The grinder's wheel spindle has its motor built round it: ten poles, 60 Hz, 720 rpm at no load, 495 N m rated and 1,000 N m peak. We need the iron core of its cage rotor.

Lengths are from the spindle's lower shoulder. The stator's iron runs from 0 to 280 mm, with a 340 mm bore. The spindle's seat is ground to 110.04 mm from 0 to 279 mm. It carries a key 28 mm wide and 200 mm long, whose top is 61 mm from the axis. A nut 140 mm across tightens on the upper end.

The cage has 44 round copper bars of 14 mm on a 316 mm circle. They are brazed into copper end rings, 276 mm inside, which lie against the core's ends. A fan above blows air down through the motor.

Quantity: 25 a year.

The field alternates in the rotor whenever it slips, most of all at starting, so solid steel would heat up. The core is therefore a stack of 0.5 mm electrical steel, 560 sheets for the 280 mm length of the stator. At 25 rotors a year the sheets are cut by laser, without a stamping die, and welded together by four seams along the bore, clear of the keyway, before it is ground. Glue would char when the end rings are brazed against the core, at over 600 °C.

- **Outside:** 338 mm, which leaves a 1 mm air gap.
- **Bar holes:** 44 of 14.1 mm, so the bars slide in. They are closed, with 4 mm of steel outside them to hold the bars.
- **Bore:** ground to 110 mm after stacking, for a 0.04 mm press. If the key alone took 1,000 N m, it would see 18 kN on 6 x 172 mm, or 18 MPa.
- **Air holes:** eight of 45 mm on a 200 mm circle take out about 27 kg and let air through. They lie clear of the nut and inside the end rings, and straddle the keyway. Between them and the bars 28 mm of iron is left for the flux.

The model, in build123d:

```python
"""Rotor core, about the spindle's axis. Heights are from the floor: the spindle's lower shoulder is at z = 1750."""

import math
from build123d import *

STATOR_BORE = 340
AIR_GAP = 1
STACK_Z = (1750, 2030)
ROTOR_BARS = 44
BAR_D = 14
BAR_R = 158
ROTOR_SEAT_D = 110
UP = (0, 0, 1)
RIGHT = (1, 0, 0)
BACK = (0, 1, 0)


def circle(r, number, start=0, about=(0, 0)):
    turns = [math.radians(start + k * 360 / number) for k in range(number)]
    return [(about[0] + r * math.cos(a), about[1] + r * math.sin(a)) for a in turns]


CUT = Mode.SUBTRACT
LOW = (Align.CENTER, Align.CENTER, Align.MIN)
AXES = {"X": RIGHT, "Y": BACK, "Z": UP}


def across(axis, level):
    """The sketch plane square to an axis. Its coordinates are (y, z), (x, z) or (x, y)."""
    return {"X": Plane.YZ.offset(level), "Y": Plane.XZ.offset(-level), "Z": Plane.XY.offset(level)}[axis]


def blended(points, radii, closed):
    """Lines through the points, with an arc at each corner that has a radius."""
    corners = []
    for k, (p, r) in enumerate(zip(points, radii)):
        if not r:
            corners.append((p, None, p))
            continue
        a, b = (points[k - 1] - p).normalized(), (points[(k + 1) % len(points)] - p).normalized()
        half = math.radians(a.get_angle(b)) / 2
        corners.append((p + a * (r / math.tan(half)), p + (a + b).normalized() * (r / math.sin(half) - r), p + b * (r / math.tan(half))))
    edges = []
    for k, (start, middle, end) in enumerate(corners):
        if middle is not None:
            edges.append(Edge.make_three_point_arc(start, middle, end))
        following = corners[(k + 1) % len(corners)][0]
        if (closed or k < len(corners) - 1) and (following - end).length > 1e-6:
            edges.append(Edge.make_line(end, following))
    return Wire(edges)


def outline(points):
    """A face from corners (u, v) or (u, v, radius)."""
    if sum(a[0] * b[1] - a[1] * b[0] for a, b in zip(points, points[1:] + points[:1])) < 0:
        points = points[::-1]
    return Face(blended([Vector(*p[:2]) for p in points], [p[2] if len(p) > 2 else 0 for p in points], True))


def boss(axis, span, d, *places, mode=Mode.ADD):
    """Cylinders along an axis, at the origin or at the places given."""
    plane = across(axis, sum(span) / 2)
    with Locations(*[plane.location * Pos(*p) for p in places or [(0, 0)]]):
        Cylinder(d / 2, abs(span[1] - span[0]), mode=mode)


def bore(axis, span, d, *places):
    boss(axis, span, d, *places, mode=CUT)


def broken(profile, edge):
    """The same corners, with a chamfer on each square outside one that is off the axis."""
    points = [p for k, p in enumerate(profile) if math.dist(p[:2], profile[k - 1][:2]) > 1e-6]
    sense = sum(a[0] * b[1] - a[1] * b[0] for a, b in zip(points, points[1:] + points[:1]))
    corners = []
    for k, p in enumerate(points):
        here = Vector(*p[:2])
        sides = [Vector(*q[:2]) - here for q in (points[k - 1], points[(k + 1) % len(points)])]
        size = min(edge, *[round(side.length / 2, 1) for side in sides])
        if p[0] and len(p) == 2 and size > 0.2 and abs(sides[0].dot(sides[1])) < 1e-6 and sides[1].cross(sides[0]).Z * sense > 0:
            corners += [tuple(here + side.normalized() * size)[:2] for side in sides]
        else:
            corners.append(p)
    return corners


def turned(axis, profile, at=(0, 0), mode=Mode.ADD, edge=0):
    """Revolves corners (radius, place along the axis); edge is the chamfer."""
    origin, along = across(axis, 0).from_local_coords(at), Vector(AXES[axis])
    outward = Vector(UP if axis == "X" else RIGHT)
    revolve(Plane(origin, outward, outward.cross(along)) * outline(broken(profile, edge)), Axis(origin, along), mode=mode)


KEYS = {20: (6, 6, 3.5), 24: (8, 7, 4), 25: (8, 7, 4), 28: (8, 7, 4), 30: (8, 7, 4), 40: (12, 8, 5), 80: (22, 9, 5.5), 110: (28, 16, 10)}  # DIN 6885: wide, high, deep


def key_seat(axis, d, middle):
    """The floor of a keyway. Keys lie on top of level shafts, and toward +x on upright ones."""
    outward = Vector(RIGHT if axis == "Z" else UP)
    return Plane(Vector(AXES[axis]) * middle + outward * (d / 2 - KEYS[d][2]), AXES[axis], outward).location


def eased_bore(axis, span, d, at=(0, 0), edge=1):
    """A bore with a lead-in at each end."""
    (start, end), r = span, d / 2
    turned(axis, [(0, start), (r + edge, start), (r, start + edge), (r, end - edge), (r + edge, end), (0, end)], at, CUT)


def keyed_bore(axis, span, d, edge=0):
    eased_bore(axis, span, d, edge=edge)
    with Locations(key_seat(axis, d, sum(span) / 2)):
        Box(span[1] - span[0], KEYS[d][0], KEYS[d][1] + 0.3, align=LOW, mode=CUT)


with BuildPart() as core:
    boss("Z", STACK_Z, STATOR_BORE - 2 * AIR_GAP)
    keyed_bore("Z", STACK_Z, ROTOR_SEAT_D)
    bore("Z", STACK_Z, BAR_D + 0.1, *circle(BAR_R, ROTOR_BARS))
    bore("Z", STACK_Z, 45, *circle(100, 8, 22.5))

result = core.part
```
